The tool flange of a robot wrist turns on one row of crossed rollers. This part surrounds them and ties them to the gear behind. Heights run toward the tool from the rollers' middle plane.

- Rollers: 42, 3.5 mm across, on a 55 mm circle. This part supplies the 45° flank on the tool side.
- The opposite flank is a separate ring, 62.612 mm outside, from −4.01 to 0 mm, to be pressed in.
- Gear: flange 79.5 mm across with its face at −7.5 mm; 62.59 mm spigot up to −4 mm. This joint must be tight.
- Screws: eight M3 from the tool side on a 74 mm circle, every 45°; four M2.5 from behind, at 22.5° and every 90° on.
- Seal: 50 x 60 x 4 mm, outer end at 7.5 mm.
- Tool face at 13.5 mm.
- Load: 14 N m tilting moment, 118 N radial.
- IP67; 3,000 a year.

One piece serves as raceway, seal housing and clamping ring. With 14 N m and 118 N on 42 rollers, the worst roller presses with about 85 N along a thin line, so the flank must be hard. I choose 42CrMo4, turned and drilled soft, with the flank then hardened and ground.

A straight 62.6 mm bore takes both the pressed-in flank ring and the gear's spigot, so one ground diameter centres them. The press is 0.012 mm. A groove at the bore's mouth, 0.75 mm deep, holds an O-ring against the gear.

The M3 heads are 5.5 mm across on a 74 mm circle, which makes the ring 79.5 mm across. The collar is 67 mm across and clears the heads by 0.75 mm. It rises to 7.5 mm, the seal's outer end, and stays 6 mm behind the tool face.

The four M2.5 holes are tapped, so the bearing and gear can be joined from behind before fitting.

The model, in FreeCAD:

```python
"""Turn outer ring. The rollers' middle plane is at z = 76.5, and z runs toward the tool."""

import math
import FreeCAD as App
import Part
from FreeCAD import Vector

LEAD = 0.3  # lead-in chamfer
GLAND_DEPTH = 0.75
GLAND_WIDTH = 1.4
SEAL_WIDTH = 4  # lip seals
ROLLER_D = 3.5
LAND = 0.5
VEE = ROLLER_D / math.sqrt(2)  # half diagonal of the raceway's square
RACE_RING_WALL = 3.8
TURN_RACE_R, TURN_RACE_Z = 27.5, 76.5
TURN_RING_R, TURN_RING_BACK, TURN_RING_TOP = 39.75, 69, 75.5
TURN_COLLAR_R, TURN_COLLAR_TOP, TURN_SEAL_R = 33.5, 84, 30
TURN_BOLT_R = 37


def steps(first, step, count):
    return [first + step * k for k in range(count)]


# angles, diameter
TURN_BOLTS = (steps(0, 45, 8), 3.4)  # through
TURN_TIES = (steps(22.5, 90, 4), 2.5)  # tapped through


def polar(r, angle):
    return r * math.cos(math.radians(angle)), r * math.sin(math.radians(angle))


def chamfered(profile):
    """The corners of a profile of (r, z) or (r, z, chamfer)."""
    points = []
    for k, (r, z, *size) in enumerate(profile):
        for other in (profile[k - 1], profile[(k + 1) % len(profile)]) if size else ():
            share = size[0] / math.dist((r, z), other[:2])
            points.append((r + (other[0] - r) * share, z + (other[1] - z) * share))
        if not size:
            points.append((r, z))
    return points


def section(profile):
    """Half a section of a round piece."""
    points = [Vector(r, 0, z) for r, z in chamfered(profile)]
    return Part.Face(Part.makePolygon(points + points[:1]))


def holes(*groups):
    """What drills and taps take out."""
    tools = []
    for angles, d in groups:
        for angle in angles:
            x, y = polar(TURN_BOLT_R, angle)
            tools.append(Part.makeCylinder(d / 2, TURN_RING_TOP - TURN_RING_BACK, Vector(x, y, TURN_RING_BACK)))
    return tools


def outer_raceway(r, z, seal):
    """From the seal's shoulder over the outer ring's own flank, to the floor of the race ring's seat."""
    return [(r + LAND, seal), (r + LAND, z + VEE - LAND), (r + VEE, z), (r + RACE_RING_WALL, z)]


TURN_RACE_SEAT_R = TURN_RACE_R + RACE_RING_WALL
TURN_OUTER_PROFILE = [
    (TURN_RING_R, TURN_RING_BACK, LEAD),
    (TURN_RING_R, TURN_RING_TOP, 0.5),
    (TURN_COLLAR_R, TURN_RING_TOP),
    (TURN_COLLAR_R, TURN_COLLAR_TOP, 0.8),
    (TURN_SEAL_R, TURN_COLLAR_TOP, 0.4),
    (TURN_SEAL_R, TURN_COLLAR_TOP - SEAL_WIDTH),
    *outer_raceway(TURN_RACE_R, TURN_RACE_Z, TURN_COLLAR_TOP - SEAL_WIDTH),
    (TURN_RACE_SEAT_R, TURN_RING_BACK + GLAND_DEPTH, LEAD),
    (TURN_RACE_SEAT_R + GLAND_WIDTH, TURN_RING_BACK + GLAND_DEPTH),
    (TURN_RACE_SEAT_R + GLAND_WIDTH, TURN_RING_BACK),
]

ring = section(TURN_OUTER_PROFILE).revolve(Vector(0, 0, 0), Vector(0, 0, 1), 360)
ring = ring.cut(holes(TURN_BOLTS, TURN_TIES))

result = ring
Part.show(result)
```
